- Turns the screw that extends a robot's telescopic forearm, through a friction clutch that slips when the arm runs into something as it extends.
- Datum: the screw's axis. The motor's pinion runs beside it, 57 mm away: 38 teeth, module 1.5, 20° pressure angle, 12 mm wide.
- The screw must turn as fast as the pinion, up to 600 rpm.
- The gear turns loose on the screw's plain end, 12 mm across. Friction rings of 12.4 × 27 mm are glued to both its faces, and a disc spring squeezes the stack.
- The clutch slips at about 2.1 N m.
- Inside a closed housing. 30 a year.

Equal speed at 57 mm centres settles the teeth: 38 again, module 1.5, with a pitch diameter of 57 mm and 60 mm over the tips.

The load is small. 2.1 N m at a radius of 28.5 mm is 74 N on a tooth, or about 11 MPa at its root with a face 12 mm wide. I take the full width of the pinion anyway, because a longer bore keeps the gear squarer on the screw: with 0.1 mm of play over 12 mm it can lean by 0.5° at most. 42CrMo4 keeps tooth wear low over years of starts and stops.

There is no hub, key or set screw. Anything that fixed the gear to the screw would bypass the clutch. It is a plain disc, turned, bored and hobbed. The bore is 12.1 mm, so that the gear slips freely on the screw's end yet stays true enough to mesh. Both faces are flat right across, and the part can go in either way round.

The model, in FreeCAD:

```python
"""Lead gear. The z axis is the screw's; z starts at the far face of the collar, 10 thick, that backs the first friction ring, so the gear stands from 12 to 24."""

import math
import FreeCAD as App
import Part
from FreeCAD import Vector

LINING = 2
UP = Vector(0, 0, 1)
SIDES = (-1, 1)  # right, left


def polar(radius, angle):
    return Vector(radius * math.cos(math.radians(angle)), radius * math.sin(math.radians(angle)), 0)


BACKLASH = 0.06  # of each gear, in modules
SPUR_MODULE = 1.5
SPUR_FACE = 12
LEAD_TEETH = 38
COLLAR_T = 10
CLUTCH_BORE = 12.1
CLUTCH_GEAR_Z = COLLAR_T + LINING


def teeth(module, count):
    """An involute spur gear of 20 degrees, with a tooth on the u axis."""
    pitch_r, angle = module * count / 2, math.radians(20)
    base, root, tip = pitch_r * math.cos(angle), pitch_r - 1.25 * module, pitch_r + module
    involute = lambda a: math.tan(a) - a
    half = lambda r: math.degrees((math.pi / 2 - BACKLASH) / count + involute(angle) - involute(math.acos(min(base / r, 1))))
    radii = [max(base, root) + (tip - max(base, root)) * k / 2 for k in range(3)]
    edges = []
    for at in (k * 360 / count for k in range(count)):
        rise, fall = ([polar(r, at + s * half(r)) for r in radii] for s in SIDES)
        feet = [polar(root, a) for a in (at - half(root), at + half(root), at + 360 / count - half(root))]
        if base > root:
            edges.append(Part.LineSegment(feet[0], rise[0]).toShape())
        edges.append(Part.Arc(*rise).toShape())
        edges.append(Part.Arc(rise[2], polar(tip, at), fall[2]).toShape())
        edges.append(Part.Arc(*reversed(fall)).toShape())
        if base > root:
            edges.append(Part.LineSegment(fall[0], feet[1]).toShape())
        edges.append(Part.LineSegment(feet[1], feet[2]).toShape())
    return Part.Face(Part.Wire(edges))


gear = teeth(SPUR_MODULE, LEAD_TEETH).extrude(UP * SPUR_FACE)
gear = gear.cut(Part.makeCylinder(CLUTCH_BORE / 2, SPUR_FACE))
gear.translate(UP * CLUTCH_GEAR_Z)

result = gear
Part.show(result)
```
